Each wheel of an indoor robot slides onto a hexagon that drives it. Something must then keep the wheel on, and that is this part's whole job. Heights are from the outer face of the wheel's web.
- The web is nylon, 5 mm thick, with a 12.5 mm hole. It lies at the bottom of a round recess 29 mm across and 5 mm deep.
- The hub's end sits 0.5 mm below that face, with an M8 × 1.25 thread 16 mm deep.
- Side load on the wheel: 36 N, at the tread, 85 mm from the axle.
- It comes off for service, but shouldn't invite idle fingers.
- It is in full view at the middle of a dark rim.
- Yearly need: 120.

Head and stud are one turned piece of aluminium, so there is no loose washer to lose. The 22 mm head covers the 12.5 mm hole and bears on about 250 mm² of nylon, which spreads the clamping force. It leaves 3.5 mm all round in the recess.

The stud is 14 mm long and ends 2.5 mm short of the thread's bottom, so the head always seats first. Under the head it is relieved to 6.2 mm for 3 mm, which gives the threading tool a run-out and leaves 11 mm of thread. The side load tips the wheel by 36 × 85 = 3060 N mm. With only the head's 11 mm radius as a lever that is 278 N, and with the 36 N itself the stud is pulled with about 315 N. An M8 thread of this length in aluminium takes thousands of newtons, so it is ample.

A hexagon head would take any spanner. Two 2.5 mm holes, 14 mm apart, take a pin spanner and keep the face plain. Dry, the thread could work loose and let the wheel off: the wheel is driven both ways, and nylon creeps under the head until the clamping force fades. So the 11 mm of thread gets a drop of low-strength threadlocker before the cap goes on, and a fresh one after each removal. It cures slowly between aluminium threads, so the wheel stands for a day before it is driven. The pin spanner still breaks it. The show face is finished in a second set-up, chamfered by 0.8 mm and painted dark to suit the rim.

The part in build123d (millimetres):

```python
"""Wheel cap."""

from build123d import *

SIDES = (-1, 1)
LOW = (Align.CENTER, Align.CENTER, Align.MIN)
HIGH = (Align.CENTER, Align.CENTER, Align.MAX)
CAP_D = 22
CAP_H = 7
CAP_EDGE = 0.8
CAP_THREAD, CAP_STUD_L, CAP_RELIEF, CAP_RELIEF_D, CAP_PIN_D, CAP_PIN_PITCH = 8, 14, 3, 6.2, 2.5, 14

with BuildPart() as cap:
    Cylinder(CAP_D / 2, CAP_H, align=LOW)
    chamfer(cap.edges().sort_by(Axis.Z)[-1], CAP_EDGE)
    Cylinder(CAP_RELIEF_D / 2, CAP_RELIEF, align=HIGH)
    with Locations((0, 0, -CAP_RELIEF)):
        Cylinder(CAP_THREAD / 2, CAP_STUD_L - CAP_RELIEF, align=HIGH)  # fitted with low-strength threadlocker
    chamfer(cap.edges().sort_by(Axis.Z)[0], 1)
    with Locations(*[(s * CAP_PIN_PITCH / 2, 0, CAP_H) for s in SIDES]):  # for a pin spanner
        Hole(CAP_PIN_D / 2, CAP_H)

result = cap.part
```
